A gas panel sits in a recess in the side of a furnace cabinet. This part closes the recess at the bottom and holds the lower edge of the plate that carries the gas fittings.

Datum: outer face of the side panel, lower front corner of its window; x inward, y along, z up.
- The side panel is 2 mm painted steel sheet. Its window is 1,100 mm long, and the part's top is level with the window's lower edge.
- Upright side walls have their inner faces at y = 0 and y = 1,100.
- The plate's front face is at x = 88. It has M4 threads at z = 10 and y = 15, 360, 705 and 1,050; the screws go in from the front.
- No fitting on the plate comes below z = 25.
- Plate and fittings weigh about 40 kg; half hangs here.
- Indoor workshop. 20 a year.

The part has to bridge from the panel to the plate and offer the screws a face to pull against. One sheet with one bend does both. I use 2 mm DC01, like the panel it is welded to, laser-cut and bent.

The shelf runs from the panel's inner face, x = 2, to x = 88, and is 1,100 mm long, so its ends butt against the side walls. At the back it turns up into a lip that ends at z = 20, under the lowest fitting. The lip's rear face is the seat for the plate.

Four 4.5 mm holes clear the M4 screws. At z = 10 a 7.6 mm screw head stays 6 mm above the shelf, clear of the 2 mm inner bend. Each screw carries about 50 N, which is little for M4. The part is powder-coated with the panel after welding.

CAD program (build123d, mm):

```python
"""Recess floor."""

from build123d import *

SHEET = 2
BEND_R = 2
RECESS_Y = (250, 1350)
RECESS_DEPTH = 88
RECESS_LIP = 20
RECESS_SCREW_Y, RECESS_SCREW_INSET = (265, 610, 955, 1300), 10
CLEAR = {4: 4.5, 5: 5.5, 6: 6.6, 8: 9, 10: 11, 12: 13.5, 16: 17.5}
X = Vector(1, 0, 0)
Z = Vector(0, 0, 1)
CUT = Mode.SUBTRACT
STANDING = (Align.CENTER, Align.CENTER, Align.MIN)


def holes(d, places, along, depth):
    with Locations(*(Plane(origin=p, z_dir=along) for p in places)):
        Cylinder(d / 2, depth, align=STANDING, mode=CUT)


def outline(corners):
    """A closed polygon; a third number rounds that corner."""
    with BuildSketch(mode=Mode.PRIVATE) as sketch:
        Polygon(*(c[:2] for c in corners), align=None)
        for c in corners:
            if len(c) > 2:
                fillet(sketch.vertices().sort_by_distance((c[0], c[1], 0))[0], c[2])
    return sketch.sketch


def prism(sketch, plane, start, end, mode=Mode.ADD):
    """The sketch, laid on the plane and extruded between two heights over it."""
    extrude(plane.offset(start) * sketch, end - start, dir=plane.z_dir, mode=mode)


def folded(line, thick=SHEET, radius=BEND_R):
    """The section of bent sheet that lies to the left of a line of corners."""
    points = [Vector(*p) for p in line]
    ways = [(b - a).normalized() for a, b in zip(points, points[1:])]
    near, far = [], []
    for point, before, after in zip(points, ways[:1] + ways, ways + ways[-1:]):
        other = point + Z.cross(before + after) * (thick / (1 + before.dot(after)))
        turn = before.cross(after).Z
        radii = [(), ()] if abs(turn) < 1e-6 else [(radius + thick,), (radius,)][::1 if turn > 0 else -1]
        near.append((point.X, point.Y, *radii[0]))
        far.append((other.X, other.Y, *radii[1]))
    return outline(near + far[::-1])


up = 1

line = [(SHEET, -up * SHEET), (RECESS_DEPTH, -up * SHEET), (RECESS_DEPTH, up * RECESS_LIP)]
with BuildPart() as part:
    prism(folded(line[::up]), Plane.XZ, RECESS_Y[0] - RECESS_Y[1], 0)
    holes(CLEAR[4], [(RECESS_DEPTH, y - RECESS_Y[0], up * RECESS_SCREW_INSET) for y in RECESS_SCREW_Y], -X, SHEET)

result = part.part
```
